Background: a robot stand ends in a round tube, and a removable mounting plate is bolted on top. This part joins the two; 400 a year.

Requirements, from the tube's axis:
- Below: a steel tube, 304.8 mm outside with a 6.35 mm wall, and four upright steel ribs, 90° apart from 0°, reaching radius 184.
- Above: a plate 372 mm across, held by six M12 screws on a 330 mm circle, the first at 30°. They reach 18.5 mm below the plate.
- The plate has six M10 threaded holes right through it on a 220 mm circle; these must stay open from below.
- The overturning moment is 1,070 N m.
- The screw pattern must be true once the stand is complete.
- People can touch the rim.

The tube needs a flange with real thread depth, and steel that welds to it. I use S235 plate, 19.05 mm thick, plasma cut to a ring.

The thickness comes from the screws. They go in 18.5 mm, and two of the six stand right over ribs, so they must end inside the ring; 0.6 mm is left. The most loaded screw sees about 2 × 1,070 / (6 × 0.165) = 2.2 kN, little for an M12 in so much thread.

The outside is 372 mm, flush with the plate above. The bore is 240 mm: the M10 holes reach radius 115, so they stay open with 5 mm to spare.

Welding heat would pull finished holes out of place, so the six M12 holes are drilled and tapped afterwards, through a jig. By then the ribs close two of them from below, and 0.6 mm is too little for the tap's lead, about two threads or 3.5 mm. These two are therefore drilled 25 mm deep, 6 mm on into the rib, and tapped at least 21 mm deep, so that their screws clamp the plate before they run out of thread. Both rims are broken by 0.5 mm, and the ring is coated with the welded stand.

CAD program (build123d, mm):

```python
"""Top ring."""

import math
from functools import cache
from build123d import *

EDGE = 0.5
TOP_R = 186
TOP_T = 19.05
TOP_BORE = 120
TOP_SCREW = 12
TOP_SCREWS = 6
TOP_CIRCLE = 165
DOWN = (Align.CENTER, Align.CENTER, Align.MAX)


def polar(r, angle):
    return r * math.cos(math.radians(angle)), r * math.sin(math.radians(angle))


def circle_of(r, count, start=0):
    return [polar(r, start + 360 * k / count) for k in range(count)]


def facing_up(points, z):
    return [Pos(x, y, z) for x, y in points]


def chamfered(points):
    """A run of (r, z) corners; a third number is that corner's chamfer, or if negative its radius."""
    out = []
    for k, (r, z, *size) in enumerate(points):
        for other in (points[k - 1], points[(k + 1) % len(points)]) if size else ():
            step = abs(size[0]) / math.dist(other[:2], (r, z))
            out.append((r + (other[0] - r) * step, z + (other[1] - z) * step))
        if not size:
            out.append((r, z))
    return out


def section(points):
    """A half section to revolve about z."""
    face = Face(Wire.make_polygon([(r, 0, z) for r, z in chamfered([p[:2] if p[2:] and p[2] < 0 else p for p in points])]))
    for r, z, size in (p for p in points if p[2:] and p[2] < 0):
        face = face.fillet_2d(-size, [face.vertices().sort_by_distance((r, 0, z))[0]])
    return face


def tube_section(inner, outer, z0, z1, edge=0):
    corner = (edge,) if edge else ()
    return section([(inner, z0, *corner), (outer, z0, *corner), (outer, z1, *corner), (inner, z1, *corner)])


def drill(places, d, depth):
    with Locations(*places):
        Cylinder(d / 2, depth, align=DOWN, mode=Mode.SUBTRACT)


TOP_HOLES = circle_of(TOP_CIRCLE, TOP_SCREWS, 30)


@cache
def make_top_ring():
    with BuildPart() as ring:
        revolve(tube_section(TOP_BORE, TOP_R, 0, TOP_T, EDGE), Axis.Z)
        drill(facing_up(TOP_HOLES, TOP_T), TOP_SCREW, TOP_T)
    return ring.part


result = make_top_ring()
```
